On the clear top of a plug-in relay lies a plate that hides the inside, except for a lamp and a moving flag. In mm from the body's centre, x forward, y across:

- Cover: a recess 25.4 x 18.6, 0.6 deep, with 0.6 corner radii. A raised guard fills its corner beyond x=8.45 and below y=-0.45, with a 1.8 radius. Two holes, 1.4 diameter and 1.4 deep, at (-1.6, -7.9) and (2.2, 7.9).
- Lamp: centred under (-7.8, 6.2).
- Flag: an orange vane, 2.5 along x and 4.7 along y. With the contacts moved, it spans x=9.05 to 11.55 and y=3.9 to 8.6. At rest its front edge is at x=9.2, and none of it may show.
- Socket clip: presses on a strip from x=-13.0 to -10.0, which must be flat.

Cabinet air is -25 to +55 °C; flame class V-0. Yearly need: 1,000,000, one per relay.

The flag's window decides the most. The vane moves only 2.4, about its own width, so a straight opening 3.0 wide would show its edge at rest and not be filled when it has moved. I bevel the window at 45°, from 3.0 x 4.6 on top to 1.8 x 3.4 below. The vane then overlaps the opening by 0.35 front and rear, and at rest it stops 0.2 short.

The plate is injection moulded in white PA6 V0, which is opaque and sets off the orange. At 0.6 thick it lies flush in the recess, so the clip meets a level surface. The lamp's window, 3.6 x 4.2, begins 0.4 in front of the clip's strip.

The outline is 25.1 x 18.3, cut out round the guard, with 0.15 of play at the edges. Two 1.2 dowels have only 0.1 all round, so they set the position. They are 1.3 long and do not touch bottom. Glue holds the plate down.

CAD program (CadQuery, mm):

```python
"""Faceplate."""

import cadquery as cq

RUNNING = 0.2
ROOT_T = 1.05
PLATE_L, PLATE_W, PLATE_T, PLATE_PLAY = 25.1, 18.3, 0.6, 0.15
DOWEL_D, DOWEL_L, DOWELS = 1.2, 1.3, [(-1.6, -7.9), (2.2, 7.9)]
LED_AT, LED_WINDOW, FLAG_AT, FLAG_WINDOW = (-7.8, 6.2), (3.6, 4.2), (10.3, 5.8), (3.0, 4.6)
BUTTON_X = 11.2
BUTTON_Y = -3.2
HUB_R = 1.5
POCKET_R = HUB_R + RUNNING
GUARD_X, GUARD_Y, GUARD_R = BUTTON_X - POCKET_R - ROOT_T, BUTTON_Y + POCKET_R + ROOT_T, 1.8

x, y, gx, gy = PLATE_L / 2, PLATE_W / 2, GUARD_X - PLATE_PLAY, GUARD_Y + PLATE_PLAY

plate = (
    cq.Workplane("XY")
    .polyline([(-x, -y), (gx, -y), (gx, gy), (x, gy), (x, y), (-x, y)])
    .close()
    .extrude(PLATE_T)
)
plate = plate.edges(cq.selectors.NearestToPointSelector((gx, gy, PLATE_T / 2))).fillet(GUARD_R)
plate = plate.edges("|Z").edges("<X or >XY").fillet(0.6)

dowels = cq.Workplane("XY").pushPoints(DOWELS).circle(DOWEL_D / 2).extrude(-DOWEL_L)

led_window = (
    cq.Workplane("XY")
    .center(*LED_AT)
    .rect(*LED_WINDOW)
    .extrude(PLATE_T)
    .edges("|Z")
    .fillet(0.4)
)

# it narrows to what the vane fills
flag_w, flag_h = FLAG_WINDOW
flag_top = cq.Sketch().rect(flag_w, flag_h).vertices().fillet(0.8)
flag_bottom = (
    cq.Sketch()
    .rect(flag_w - 2 * PLATE_T, flag_h - 2 * PLATE_T)
    .vertices()
    .fillet(0.8 - PLATE_T)
)
flag_window = (
    cq.Workplane("XY", origin=(*FLAG_AT, 0))
    .placeSketch(flag_bottom, flag_top.moved(cq.Location(cq.Vector(0, 0, PLATE_T))))
    .loft()
)

result = plate.union(dowels).cut(led_window).cut(flag_window)
```
